Design the left wall of a bedside cabinet 300 mm deep. Heights are from the cabinet's underside, depths from its front edge.

- Bottom panel: height 0 to 16. Shelf: 218.5 to 234.5. Both run the full depth and reach 5 mm past your inner face.
- Top: underside at 332, with a rebate 5 mm deep and 16 mm wide over your upper end.
- Back: 6 mm thick, flush with the rear edge, height 5.5 to 229, reaching 4.5 mm past your inner face.
- Two drawer runners, 280 x 18 x 10 mm, corners 3 mm, standing 8 mm proud: front ends at depth 6, middles at heights 79.5 and 180. Two countersunk 3 x 20 mm screws hold each, at depths 36 and 256, the rear one in a slot.
- Two stop rails, 30 mm deep by 12 mm high, corners 4 mm, reaching 4.5 mm in: centres at depth 70, heights 107.5 and 208.

The horizontal panels are solid wood and move 2.4 mm in depth over a year. Loads: 250 N down, and 100 N forward from a rail. Visible outside. 1,000 a year.

The neighbours swell in depth, so this wall must swell with them. I make it of solid acacia, edge-glued, with the grain upright, and then the long joints can be glued.

It is 337 mm high, which fills the top's rebate, and 16 mm thick. The 5 mm housings plus 7 mm dowel holes leave 4 mm behind the visible face. Four 6 mm dowels locate the bottom, four the top and two the shelf. The shoulder above the bottom's rebate carries the weight, so the dowels don't.

All housings are routed from the inner face. The rail mortises have 4 mm corners, and 0.2 mm of play in each direction. The runner housings are 2 mm deep and run 4 mm past the runners' rear ends, because the wall shrinks in depth and the runners don't. Pilots for the runner screws are drilled in their floors. The outer edges are eased to 1.5 mm.

CAD program (FreeCAD, mm):

```python
"""Left side. Edge-glued panel, grain upright (y). Inner face on z = 0, rear edge toward +x.

x = 0 is at mid-depth, 150 mm behind the front edge; y = 0 is the cabinet's underside.
"""

import FreeCAD as App
import Part
from FreeCAD import Vector

DEPTH = 300
HEIGHT = 500
CLEAR = 152  # floor to the underside of the case
T = 16  # panels, and the fronts and backs of the drawers
HOUSING = 5  # depth of the case's rebates and housings
EASE = 1.5  # radius of the outer edges; the others are broken by sanding and drawn sharp
FIT = 0.2  # play of a board in its housing
SIDE_H = HEIGHT - CLEAR - T + HOUSING
GAP = 1.5
FRONT_H = 99
LEVELS = [T + GAP + n * (FRONT_H + GAP) for n in range(2)]  # lower edges of the fronts
SHELF_Z = LEVELS[-1] + FRONT_H + GAP
WOOD_DOWEL_D = 6  # diameter, and the drill's
SCREW_L = 20
PILOT = 2.1
DOWEL_FACE, DOWEL_END = 7, 20  # hole depths in a face and in an end
DOWEL_Y = [-120, -40, 40, 120]
SHELF_DOWEL_Y, SHELF_DOWEL_Z = [-100, 80], 7  # off centre, so that the shelf goes in one way only
SIDE_DOWELS = [(y, T / 2) for y in DOWEL_Y] + [(y, SHELF_Z + SHELF_DOWEL_Z) for y in SHELF_DOWEL_Y]  # into bottom and shelf
BACK_T = 6
LIP = 6  # thickness of a drawer front at its side edges, which close on the runners' front ends
BOX_Y = LIP - DEPTH / 2  # front end of the drawer sides and the runners
RUNNER_L, RUNNER_H, RUNNER_T, RUNNER_R = 280, 18, 10, 3
RUNNER_Y = BOX_Y + RUNNER_L / 2
RUNNER_Z = 62  # middle; above the knob, so that the pull lifts the open drawer
RUNNER_SEAT, SEAT_R = 2, 5  # depth and corners of the housing
RUNNER_SCREW, SWELL = 110, 4  # screws from the middle; room for the case's swelling
SEAT_L = RUNNER_L + SWELL + SEAT_R - RUNNER_R  # longer at the rear, so that the runner's corners stay free as the side shrinks
SEAT_Y = BOX_Y + (SEAT_L - SWELL) / 2
RUNNER_PILOTS = [(RUNNER_Y + s * RUNNER_SCREW, z + RUNNER_Z) for z in LEVELS for s in (-1, 1)]
REAR_AT = 265  # middle of the drawer back, along the sides
REAR_Y = BOX_Y + REAR_AT
TRAVEL = 170  # two fifths of each groove stay on the runner
RAIL_W, RAIL_T, RAIL_R, RAIL_Z = 30, 12, 4, 90
TAB_T = 8
TAB_Y = REAR_Y - T / 2 - TAB_T  # front face of the tab on the drawer's back, which meets the stop rail when the drawer is pulled out
RAIL_Y = TAB_Y - TRAVEL - RAIL_W / 2


def pilot_depth(through):
    return SCREW_L - through + 0.5


def pocket(x, y, length, width, depth, radius):
    """Block under z = 0, centred on (x, y), with rounded upright edges."""
    block = Part.makeBox(length, width, depth, Vector(x - length / 2, y - width / 2, -depth))
    upright = [e for e in block.Edges if abs(e.CenterOfMass.z + depth / 2) < 0.01]
    return block.makeFillet(radius, upright)


side = Part.makeBox(DEPTH, SIDE_H, T, Vector(-DEPTH / 2, 0, -T))
# all edges of the outer face and the upright ones at the underside, but none at the top end
eased = [e for e in side.Edges if e.CenterOfMass.z < -1 and e.CenterOfMass.y < SIDE_H - 1]
side = side.makeFillet(EASE, eased)

cuts = [
    # rebate for the bottom
    Part.makeBox(DEPTH, T, HOUSING, Vector(-DEPTH / 2, 0, -HOUSING)),
    # housing for the shelf
    Part.makeBox(DEPTH, T + FIT, HOUSING, Vector(-DEPTH / 2, SHELF_Z - FIT / 2, -HOUSING)),
    # rebate for the back
    Part.makeBox(BACK_T, SHELF_Z, HOUSING, Vector(DEPTH / 2 - BACK_T, 0, -HOUSING)),
]

# mortises for the stop rails
cuts += [pocket(RAIL_Y, z + RAIL_Z, RAIL_W + FIT, RAIL_T + FIT, HOUSING, RAIL_R) for z in LEVELS]

# housings for the runners
cuts += [pocket(SEAT_Y, z + RUNNER_Z, SEAT_L, RUNNER_H + FIT, RUNNER_SEAT, SEAT_R) for z in LEVELS]

for cut in cuts:
    side = side.cut(cut)

down = Vector(0, 0, -1)
holes = [
    Part.makeCylinder(PILOT / 2, pilot_depth(RUNNER_T), Vector(x, y, -RUNNER_SEAT), down)
    for x, y in RUNNER_PILOTS
]
holes += [
    Part.makeCylinder(WOOD_DOWEL_D / 2, DOWEL_FACE, Vector(x, y, -HOUSING), down)
    for x, y in SIDE_DOWELS
]
holes += [
    Part.makeCylinder(WOOD_DOWEL_D / 2, DOWEL_END, Vector(x, SIDE_H, -T / 2), Vector(0, -1, 0))
    for x in DOWEL_Y
]

for hole in holes:
    side = side.cut(hole)

result = side.removeSplitter()
Part.show(result)
```
